- One person carries a 9.4 kg underwater vehicle by this part, and lifts it out of the water.
- It stands on two flat steel washers, 10 mm across and 104 mm apart. They lie in 14 mm round recesses, with their tops 5 mm below the vehicle's upper surface.
- An M5 screw comes up through each washer and reaches 5 mm past it.
- Fingers must pass under it, yet the vehicle's height allows no more than 70 mm above that surface.
- Design pull: 190 N upward at the middle, about twice the vehicle's weight.
- Wet hands, sea water, knocks against quay and boat.
- 300 a year.

Bent rod has no joints to corrode or catch, and suits 300 a year. The material is 316 stainless for sea water, polished for the hand.

Taken as a simple beam, the bar sees 190 × 104 / 4 = 4,940 N mm. An 8 mm rod has a section modulus of 50 mm³, so the stress is 98 MPa, about half of 316's yield. A 6 mm rod would see 233 MPa and could bend for good.

The rod is bent twice at 12 mm radius to a plain bridge with 104 mm between leg centres. The bar's centre is 49 mm above the washers. This leaves 40 mm for the fingers and puts the top 48 mm above the vehicle, within the 70 mm allowed. A lower bar, at 28 mm, would leave only 19 mm, which is too little: a large hand's fingers are about 20 mm thick, and a carrying handle wants about 40 mm.

Each leg's end is tapped M5, 7 mm deep, so the screws' 5 mm don't bottom. The thread leaves 1.5 mm of wall, which carries 95 N a leg at about 3 MPa.

The part in FreeCAD (millimetres):

```python
"""Handle."""

import math

import FreeCAD as App
import Part
from FreeCAD import Vector

HANDLE_D, HANDLE_SPAN, HANDLE_RISE, HANDLE_BEND, HANDLE_TAP = 8, 104, 49, 12, 7  # the rise leaves 40 for the fingers


def tapped(shape, d, start, depth):
    """A blind thread, and its tap drill running on for two pitches to a point."""
    pitch = {2: 0.4, 2.5: 0.45, 3: 0.5, 4: 0.7, 5: 0.8}[d]
    core = d - pitch
    drilled = depth + 2 * pitch
    shape = shape.cut(Part.makeCylinder(d / 2, depth, start))
    shape = shape.cut(Part.makeCylinder(core / 2, drilled, start))
    return shape.cut(Part.makeCone(core / 2, 0, 0.3 * core, start + Vector(0, 0, drilled)))


HANDLE_LEGS = [Vector(-HANDLE_SPAN / 2, 0, 0), Vector(HANDLE_SPAN / 2, 0, 0)]

x = HANDLE_SPAN / 2
bend_x = x - HANDLE_BEND
bend_z = HANDLE_RISE - HANDLE_BEND
mid = HANDLE_BEND * math.sqrt(0.5)

path = Part.Wire([
    Part.LineSegment(Vector(-x, 0, 0), Vector(-x, 0, bend_z)).toShape(),
    Part.Arc(Vector(-x, 0, bend_z), Vector(-bend_x - mid, 0, bend_z + mid), Vector(-bend_x, 0, HANDLE_RISE)).toShape(),
    Part.LineSegment(Vector(-bend_x, 0, HANDLE_RISE), Vector(bend_x, 0, HANDLE_RISE)).toShape(),
    Part.Arc(Vector(bend_x, 0, HANDLE_RISE), Vector(bend_x + mid, 0, bend_z + mid), Vector(x, 0, bend_z)).toShape(),
    Part.LineSegment(Vector(x, 0, bend_z), Vector(x, 0, 0)).toShape(),
])
profile = Part.Wire([Part.Circle(HANDLE_LEGS[0], Vector(0, 0, 1), HANDLE_D / 2).toShape()])
part = path.makePipeShell([profile], True, False)

for leg in HANDLE_LEGS:
    part = tapped(part, 5, leg, HANDLE_TAP)

result = part.removeSplitter()
Part.show(result)
```
